This case closes the far side of a robot's wrist and holds three spur gears in a row. Datum is the wrist body's flat face; heights run outward from it. Positions are measured forward from the bend axis.

- At 0: a fixed stub with a seal 52 x 68 x 8 from the face up, then a ball bearing 45 x 58 x 7 at 9 to 16, which mustn't locate the wrist along the axis and goes in from outside.
- At 50: the idler's pin, 12 mm foot, M4 screw.
- At 100: a shaft bearing 35 mm across, 16 below the face up to the face. The body has a 52 mm bore there and an O-ring round it.
- Gears: 54 mm across, at 20 to 31; their screw heads reach 35.
- Body threads: M6 at 79, ±37 and 123, ±33.

The stub bearing takes about 1.5 kN. A flat lid closes the outside, and the grease must be changed without opening it. 300 a year.

Three axes must lie in line and square to one face, so the case is milled from solid 6061-T6, with its bores finished from the same datum.

It is 37 high. The gear room is 60 wide and 18 deep, which clears the 54 gears by 3 all round and the screw heads by about 2. The round end is 90 across, leaving 11 of wall round the 68 seal; the front wall is 4.

A 52 boss reaches 20 into the body. It centres the case and holds the front shaft's bearing against a shoulder and a circlip. The stub's bearing has a plain sliding bore instead, open to the gear room, so it can float along the axis and goes in once the case is on the body.

Four sunk M6 screws hold the case round the boss. At the stub, 1.5 kN x 100 mm asks about 0.9 kN of friction from each. Two M10 plugs in opposite sides fill and vent the grease.

CAD program (CadQuery, mm):

```python
"""Gear case, drawn about the wrist's centre: x runs forward from the bend axis and y outward, with the wrist body's flat face at y = 62."""

import math
import cadquery as cq

LEAD_IN = 0.8  # chamfer at the mouth of a seat
SLIP = 0.04  # off the diameter of a pilot or a shaft in its hub
SLIDE = 0.02  # play of a bearing's outer ring in a sliding seat
PITCH = {4: 0.7}
CLEARANCE = {6: 6.6}
COUNTERBORE = {6: 11}
BEARINGS = {"6809": (45, 58, 7), "3202": (15, 35, 16)}
CIRCLIPS = {-35: (37, 1.5, 1.6, 30)}  # DIN 472 by bore, negative: groove, thickness, groove width, free rim
PLUG_THREAD = 10  # grease plugs


def tap_drill(d):
    return round(d - PITCH[d] + 0.01, 1)


def sliding_seat(number):
    """G7, for an outer ring that goes in by hand."""
    return BEARINGS[number][1] + SLIDE


FAR = cq.Plane(origin=(0, 0, 0), xDir=(1, 0, 0), normal=(0, 1, 0))
CASE_FACE = 62
STUB_SEAL = (52, 68, 8)
CROSS_GEAR_RADIUS = 2 * 25 / 2
STEM_BEARING = 46
STEM_SEAT = 62
FRONT_APEX = 4 * CROSS_GEAR_RADIUS
CASE_FLOOR, CASE_TOP, CASE_BOSS_D, CASE_BOSS_END, LID_THICK, GEAR_ROOM_D = 81, 99, 52, 42, 3, 60
CASE_HALF = 45
CASE_END, CASE_CORNER = 134, 12
CASE_BOLTS = [(79, 37), (123, 33), (123, -33), (79, -37)]
CASE_BOLT_SUNK = 8
LID_BOLTS = [(-37, 0), (0, 37), (0, -37), (50, 37), (50, -37), (103, 38), (103, -38)]
LID_BOLT_LENGTH = 10
IDLER_PIN_FOOT = 75
IDLER_PIN_D, IDLER_BOLT_D = 12, 4


def far(y):
    """The workplane across the bend axis at y, looking outward."""
    return cq.Workplane(FAR).workplane(offset=y)


def bore(x, profile):
    """Revolves (diameter, y) points about the axis along y at x."""
    points = [(d / 2, y) for d, y in profile]
    return (
        cq.Workplane("XY", origin=(x, 0, 0))
        .polyline([(0, points[0][1]), *points, (0, points[-1][1])])
        .close()
        .revolve(360, (0, 0, 0), (0, 1, 0))
    )


# case, with the boss that centres it
case = (
    far(CASE_FACE)
    .moveTo(0, -CASE_HALF)
    .lineTo(CASE_END - CASE_CORNER, -CASE_HALF)
    .tangentArcPoint((CASE_END, CASE_CORNER - CASE_HALF), relative=False)
    .lineTo(CASE_END, CASE_HALF - CASE_CORNER)
    .tangentArcPoint((CASE_END - CASE_CORNER, CASE_HALF), relative=False)
    .lineTo(0, CASE_HALF)
    .threePointArc((-CASE_HALF, 0), (0, -CASE_HALF))
    .close()
    .extrude(CASE_TOP - CASE_FACE)
)
boss = (
    far(CASE_BOSS_END)
    .center(FRONT_APEX, 0)
    .circle((CASE_BOSS_D - SLIP) / 2)
    .extrude(CASE_FACE - CASE_BOSS_END)
)
gear_room = (
    far(CASE_FLOOR)
    .center(FRONT_APEX / 2, 0)
    .slot2D(FRONT_APEX + GEAR_ROOM_D, GEAR_ROOM_D)
    .extrude(CASE_TOP - CASE_FLOOR)
)

# stub seal and support bearing
seal_end = CASE_FACE + STUB_SEAL[2]
support_d = sliding_seat("6809")
support_bore = bore(0, [
    (STUB_SEAL[1] + 2 * LEAD_IN, CASE_FACE),
    (STUB_SEAL[1], CASE_FACE + LEAD_IN),
    (STUB_SEAL[1], seal_end),
    (support_d + 2 * LEAD_IN, seal_end),
    (support_d, seal_end + LEAD_IN),
    (support_d, CASE_FLOOR - LEAD_IN),
    (support_d + 2 * LEAD_IN, CASE_FLOOR),
    (GEAR_ROOM_D + 2, CASE_FLOOR),
    (GEAR_ROOM_D + 2, CASE_TOP),
])

# stem bearing with its circlip groove
stem_d = sliding_seat("3202")
clip_d, clip_end = CIRCLIPS[-35][0], STEM_SEAT + CIRCLIPS[-35][2]
stem_bore = bore(FRONT_APEX, [
    (25, CASE_BOSS_END),
    (25, STEM_BEARING),
    (stem_d, STEM_BEARING),
    (stem_d, STEM_SEAT),
    (clip_d, STEM_SEAT),
    (clip_d, clip_end),
    (stem_d, clip_end),
    (stem_d, CASE_FLOOR - LEAD_IN),
    (stem_d + 2 * LEAD_IN, CASE_FLOOR),
])

# idler pin and its bolt
pin_bore = bore(FRONT_APEX / 2, [
    (IDLER_BOLT_D, CASE_FACE),
    (IDLER_BOLT_D, IDLER_PIN_FOOT),
    (IDLER_PIN_D, IDLER_PIN_FOOT),
    (IDLER_PIN_D, CASE_FLOOR - LEAD_IN),
    (IDLER_PIN_D + 2 * LEAD_IN, CASE_FLOOR),
])

# grease plugs, through both side walls into the gear room
grease_holes = (
    cq.Workplane("XY", origin=(FRONT_APEX / 4, (CASE_FLOOR + CASE_TOP) / 2, 0))
    .circle(PLUG_THREAD / 2)
    .extrude(CASE_HALF + 1, both=True)
)

part = (
    case.union(boss)
    .cut(gear_room)
    .cut(support_bore)
    .cut(stem_bore)
    .cut(pin_bore)
    .cut(grease_holes)
)

# case bolts and lid taps
lid_tap_depth = math.ceil(LID_BOLT_LENGTH - LID_THICK + 1.5 * PITCH[4] + 0.5)
result = (
    part.copyWorkplane(far(CASE_TOP))
    .pushPoints(CASE_BOLTS)
    .cboreHole(CLEARANCE[6], COUNTERBORE[6], CASE_BOLT_SUNK)
    .pushPoints(LID_BOLTS)
    .hole(4, lid_tap_depth)
    .pushPoints(LID_BOLTS)
    .hole(tap_drill(4), lid_tap_depth + 3 * PITCH[4])
)
```
